One piece should do two jobs in a filter wrench: keep a link central inside a lever, and keep the lever central between the two ears of a shoe. Each tool has two on each of the lever's two pins, so we need 200,000 a year.

Both pins are 5.8 mm thick. Measured along the pin from the face of the link, the lever's side is 4.85 mm away. From the lever's outer face, the ear is also 4.85 mm away. Everything must turn freely.

At the ears, a bend begins 5.4 mm from the pin's axis and must not be touched. A tilted handle twists the lever with up to 24.5 N m, part of which bears on the ends of this piece. It runs in oil and dirt.

Both gaps are 4.85 mm, so a single plain bush 4.7 mm long fits all four places and leaves 0.15 mm to turn in at each.

The bore is 6 mm for the 5.8 mm pin. The outside is 8 mm, so the bush stays 1.4 mm short of the ear's bend. Its 1 mm wall gives each end 22 mm² to bear on.

At 200,000 a year it is cold formed from C10C wire and pierced, which wastes less steel than turning from bar. Low-carbon steel forms well, and the load is mostly end pressure. It is blackened against damp. There is no flange or step, so it can go in either way round.

CAD program (OpenSCAD, mm):

```openscad
// Spacer.

$fn = 96;

pivot_hole = 6;
lever_t = 2;
lever_span = 16.2;
side_play = 0.15;
link_t = 2.5;
spacer_d = 8;
spacer_l = (lever_span - link_t) / 2 - lever_t - side_play;
length = spacer_l;

linear_extrude(height = length, center = true)
    difference() {
        circle(d = spacer_d);
        circle(d = pivot_hole);
    }
```
